- Guides the steel plunger of a breaker's trip solenoid and insulates it from the coil, which can be at 230 V.
- All heights are from the inner face of the yoke's lower leg, on the solenoid's axis.
- Core: fixed, 5.3 mm in diameter, from 0 to 4.6 mm. The part has to stay on it.
- Plunger: 5.05 mm in diameter, 11.7 long. At rest it spans 8.8 to 20.5 mm, held up by a 0.5 N spring against a stop that this part provides. It moves 4.2 mm down and must not jam.
- The yoke's upper leg, from 15.4 to 16.4 mm, has a 7.0 mm hole.
- Windings: 7.3 mm inside in one pole; a bobbin with a 7.0 mm bore in the other.
- A case shelf lies at 21.75 mm.
- Plastic near the coil may reach about 100 °C, still to be tested.
- Two per breaker, 400,000 a year.

The wall has to insulate and must not carry flux past the plunger, so the tube is plastic: flame-retardant glass-filled polyamide, injection moulded.

- **Outside:** 6.9 mm passes the yoke's hole and the bobbin with 0.05 mm all round.
- **Bore:** 5.26 mm gives the plunger about 0.1 mm all round and leaves a wall of 0.82 mm. It is parallel, formed by a polished core pin. Even 0.5° of draft over 20.5 mm would add 0.18 mm per side and let the plunger tilt.
- **Fit on the core:** the core is 0.04 mm larger than the bore, so the tube is pressed on and needs no other fastening.
- **Closed end:** it is 1 mm thick and begins at 20.5 mm, where it stops the resting plunger and so sets the stroke. The outside ends at 21.5 mm, 0.25 mm under the shelf. If the press fit loosens, the tube still can't come off.

The model, in build123d:

```python
"""Tube."""

import math
from build123d import *

YOKE_LOW = 57
TUBE_D = 6.9
TUBE_BORE = 5.3
CORE_H = 4.6
STROKE = 4.2
PLUNGER_L = 11.7
PLUNGER_Y = YOKE_LOW + CORE_H + STROKE
TUBE_TOP = PLUNGER_Y + PLUNGER_L + 1


def line(corners, close=False):
    """Straight lines through the corners; a third number rounds its corner."""
    points = [c if isinstance(c, Vector) else Vector(*c[:2]) for c in corners]
    radii = [c[2] if isinstance(c, tuple) and len(c) > 2 else 0 for c in corners]
    return rounded(points, radii, close)


def rounded(points, radii, close=False):
    stops = []
    for before, here, after, radius in zip([points[-1], *points], points, [*points[1:], points[0]], radii):
        back, on = (before - here).normalized(), (after - here).normalized()
        half = math.radians(back.get_angle(on)) / 2
        reach = radius and radius / math.tan(half)
        crown = radius and here + (back + on).normalized() * (radius / math.sin(half) - radius)
        stops.append((here + back * reach, crown, here + on * reach))
    edges = []
    for (start, crown, end), following in zip(stops, stops[1:] + stops[:close]):
        if crown:
            edges.append(Edge.make_three_point_arc(start, crown, end))
        edges.append(Edge.make_line(end, following[0]))
    return Wire(edges)


def profile(corners):
    face = Face(line(corners, close=True))
    return face if face.normal_at().Z > 0 else -face


def turning(section):
    """A round piece about z, from its half section in (radius, z)."""
    return Solid.revolve(Plane.XZ * profile(section), 360, Axis.Z)


r, bore, top = TUBE_D / 2, TUBE_BORE / 2 - 0.02, TUBE_TOP - YOKE_LOW
with BuildPart() as tube:
    add(turning([(bore, 0), (r, 0), (r, top, 0.5), (0, top), (0, top - 1), (bore, top - 1)]))

result = tube.part
```
